- The stiff core of a scrubber's brush deck: drive, hood, stops and lifting lug are fixed to it.
- Datum: brush axis, z = 0 on the part's top face, y rearward.
- The spindle housing enters with a 56 mm pilot. Four M6 screws on an 84 mm circle clamp it from below. Its brackets support the part out to y = ±53.
- A lifting lug is held by M5 screws at (16, 129) and (16, 165). It pulls up with at most 165 N at y = 147.
- More M5 screws from above: (0, −188), (±185, 95), (±51, −132) and (±80, −123).
- A 10 mm nozzle passes at (0, −148).
- The hood round it is 466 mm wide inside, with bays at (±224, −86) whose walls widen from 28.9 mm radius at z = −5 to 30.4 mm at z = 0.
- The 110 mm brush hub turns at z = −21.
- Wet with cleaning agents. Light weight matters. 1,500 a year.

Everything that it carries sits on one flat face, so a flat plate does the job. It is laser-cut from 5052 aluminium, which is light and stands up to wet floors without a coat.

The thickness follows from two needs. The lug pulls with 165 N, 94 mm beyond the brackets, which gives 15.5 N m. Over a strip 100 mm wide and 5 mm thick that is about 37 MPa, well below yield. And 5 mm gives six turns of M5 thread, so nine tapped holes do without loose nuts underneath.

The disc is 454 mm across, 6 mm clear of the hood. Two round bites of 65 mm diameter in its edge pass the bays with 2 mm to spare at the top face, where the bays are widest. The housing's hole is 56.3 mm, a close fit that centres the brush.

CAD program (FreeCAD, mm):

```python
"""Deck plate. The origin lies on the floor under the brush axis; the plate's top face, the brief's z = 0, is at z = 99 here."""

import math
import FreeCAD as App
import Part
from FreeCAD import Vector

WALL = 3  # the hood's
STEEL_T = 3
DECK_Y = -435
DECK_TOP = 102
DECK_PLATE_D = 454
DECK_PLATE_T = 5
DECK_PLATE_Z = DECK_TOP - WALL - DECK_PLATE_T
DECK_SCREWS = [(0, -188), (185, 95), (-185, 95)]
NOZZLE_Y = -148
NOZZLE_STEM = 10
STOP_AT = (85, -139)
STOP_TURN = 18
STOP_SCREWS = [(-30, 17), (0, 17)]
GUARD_PIN = (240, 111)
GUARD_ROLLER_D = 48
HOUSING_PCD = 84
HOUSING_PILOT = 56
TOWER_Y = -259
LUG_REACH = 26
LUG_HOLES = [(16, -18), (16, 18)]
DECK_RAM_Y = TOWER_Y - STEEL_T - LUG_REACH
CLEAR = {3: 3.4, 4: 4.5, 5: 5.5, 6: 6.6}  # clearance holes
Z = Vector(0, 0, 1)


def polar(r, angle):
    return r * math.sin(math.radians(angle)), r * math.cos(math.radians(angle))


def ring_of(count, d, start=0):
    return [(d / 2 * math.cos(a), d / 2 * math.sin(a)) for a in (math.radians(start + 360 * k / count) for k in range(count))]


def mirrored(spots):
    """Each spot, and its image across x = 0."""
    return [(side * s[0], *s[1:]) for s in spots for side in (1, -1)]


def spot(frame, x, y):
    point = frame.multVec(Vector(x, y, 0))
    return point.x, point.y


def shifted(spots, by):
    return [(s[0] + by[0], s[1] + by[1]) for s in spots]


STOP_FRAME = App.Placement(Vector(*STOP_AT, 0), App.Rotation(Z, STOP_TURN))
STOP_FEET = mirrored([spot(STOP_FRAME, *s) for s in STOP_SCREWS])
DECK_LUG_SCREWS = shifted(LUG_HOLES, (0, DECK_RAM_Y - DECK_Y))
HOUSING_HOLES = ring_of(4, HOUSING_PCD, 45)
SCALLOP_R = GUARD_ROLLER_D / 2 + 1.5  # the hood's bays, outside and at their foot

# Round outline with a bay at each guard pin
plate_r = DECK_PLATE_D / 2
bay_r = SCALLOP_R + 7
pin_r, pin_angle = GUARD_PIN
half_bay = math.degrees(math.acos((plate_r**2 + pin_r**2 - bay_r**2) / (2 * plate_r * pin_r)))
upper, lower = pin_angle - half_bay, pin_angle + half_bay


def rim(r, angle):
    return Vector(*polar(r, angle), DECK_PLATE_Z)


outline = Part.Wire([
    Part.Arc(rim(plate_r, -upper), rim(plate_r, 0), rim(plate_r, upper)).toShape(),
    Part.Arc(rim(plate_r, upper), rim(pin_r - bay_r, pin_angle), rim(plate_r, lower)).toShape(),
    Part.Arc(rim(plate_r, lower), rim(plate_r, 180), rim(plate_r, -lower)).toShape(),
    Part.Arc(rim(plate_r, -lower), rim(pin_r - bay_r, -pin_angle), rim(plate_r, -upper)).toShape(),
])
plate = Part.Face(outline).extrude(Z * DECK_PLATE_T)

holes = []
for d, spots in (
    (HOUSING_PILOT + 0.3, [(0, 0)]),
    (CLEAR[6], HOUSING_HOLES),
    (NOZZLE_STEM + 1, [(0, NOZZLE_Y)]),
    (5, DECK_SCREWS + STOP_FEET + DECK_LUG_SCREWS),
):
    holes += [Part.makeCylinder(d / 2, DECK_PLATE_T + 2, Vector(x, y, DECK_PLATE_Z - 1)) for x, y in spots]

result = plate.cut(holes)
Part.show(result)
```
